Inside a robot's forearm two shaft ends face each other on one axis, 429 mm apart, and need a coupling that turns them together. Each end has an involute spline of module 0.8 with 19 teeth, 16.8 mm outside and 22 mm long. Torque reaches 24 Nm at peak, and speed 2,800 rpm. The coupling runs inside another rotating tube with a bore of 28.6 mm. A plastic ring, bored to suit, will be pressed on its outside near the front end to centre it there. Whoever fits the wrist can't see the front spline, so it must find its way in. The coupling has to stay in place lengthwise without fasteners, as nobody can reach it. We need 400 a year.

Drawn tube in 42CrMo4 needs work only at its ends: 20.64 mm outside, 3.96 mm wall, 473 mm long, so that it covers both splines. It leaves almost 4 mm all round inside the outer tube, enough for the plastic ring.

Each end is faced, bored to 13.5 mm and slotted with the matching spline, one tooth space at a time, as a broach can't pass through the narrower bore behind it. A 4 mm undercut of 17.3 mm diameter behind the teeth gives the cutter and its chips somewhere to go. That is the thinnest section, and at 24 Nm it sees 24 Nm / 873 mm³ = 27 MPa.

The sockets are 22.5 mm deep. Beyond them the bore narrows to 12.7 mm, too small for the shafts, so the tube is caught between the two shaft ends with 0.5 mm of play at each.

A wide 45° mouth, from 17.3 down to 13.5 mm, leads the unseen spline in.

The part in build123d (millimetres):

```python
"""J6 tube. It lies along z, from its rear end at 266 to its front end at 739."""

from math import acos, cos, degrees, pi, radians, sin, tan
from build123d import *

Z = Vector(0, 0, 1)


def polar(radius, angle):
    return radius * cos(radians(angle)), radius * sin(radians(angle))


TUBES = {4: (53.975, 5.56, 180, 824, 1.25, 37, 28), 5: (38.1, 4.76, 214, 793, 1, 32, 34), 6: (20.637, 3.96, 266, 739, 0.8, 19, 22)}
SPLINE_PLAY, SPLINE_TIP, SPLINE_ROOT, UNDERCUT = 0.5, 1.15, 1.1, 4  # end play; depths of the inner teeth in modules; run-out for the cutter and its chips


def outline(plane, points, radius=0):
    with BuildSketch(plane) as sketch:
        area = sum(a[0] * b[1] - a[1] * b[0] for a, b in zip(points, [*points[1:], points[0]]))
        Polygon(*(points if area > 0 else points[::-1]), align=None)
        if radius:
            fillet(sketch.vertices(), radius)
    return sketch.sketch


def discs(plane, d, points=((0, 0),), bore=0):
    with BuildSketch(plane) as sketch:
        with Locations(*points):
            Circle(d / 2)
            if bore:
                Circle(bore / 2, mode=Mode.SUBTRACT)
    return sketch.sketch


def flank(module, count, radius, thinned):
    """Half the angle that an involute tooth of 20 degrees covers at a radius."""
    pitch_r, pressure = module * count / 2, radians(20)
    roll = acos(min(1, pitch_r * cos(pressure) / radius))
    return degrees((pi * module / 2 - thinned) / (2 * pitch_r) + tan(pressure) - pressure - tan(roll) + roll)


def toothed(plane, module, count, thinned, tip=1.0, root=1.25):
    """The outline of a spur gear or spline, with a tooth on +x."""
    r = module * count / 2
    radii = (r - root * module, r, r + tip * module)
    rise, fall, then = ([polar(q, step * 360 / count + s * flank(module, count, q, thinned)) for q in radii] for step, s in ((0, -1), (0, 1), (1, -1)))
    with BuildLine() as tooth:
        ThreePointArc(*rise)
        Line(rise[2], fall[2])
        ThreePointArc(*fall[::-1])
        Line(fall[0], then[0])
    with BuildSketch(plane) as sketch:
        make_face([edge.rotate(Axis.Z, k * 360 / count) for k in range(count) for edge in tooth.edges()])
    return sketch.sketch


def socket_spline(axis, z=0):
    return toothed(Plane.XY.offset(z), *TUBES[axis][4:6], thinned=0, tip=SPLINE_TIP, root=SPLINE_ROOT)


def socket_bores(axis):
    """Bore, diameter of lead-in and undercut, and depth of a tube's end before its spline is cut."""
    module, count, long = TUBES[axis][4:]
    return round(module * (count - 2 * SPLINE_ROOT) + 0.1, 1), round(module * (count + 2 * SPLINE_TIP) + 0.3, 1), long + SPLINE_PLAY


axis = 6

(d, wall, start, end), (bore, wide, deep) = TUBES[axis][:4], socket_bores(axis)
socket = [(0, 0), (wide, 0), (bore, (wide - bore) / 2), (bore, deep - UNDERCUT), (wide, deep - UNDERCUT), (wide, deep), (0, deep)]
with BuildPart() as tube:
    extrude(discs(Plane.XY.offset(start), d, bore=d - 2 * wall), end - start)
    for z, way in ((start, 1), (end, -1)):
        revolve(outline(Plane.XZ, [(size / 2, z + way * far) for size, far in socket]), mode=Mode.SUBTRACT)
        extrude(socket_spline(axis, z), deep - UNDERCUT / 2, dir=Z * way, mode=Mode.SUBTRACT)

result = tube.part
```
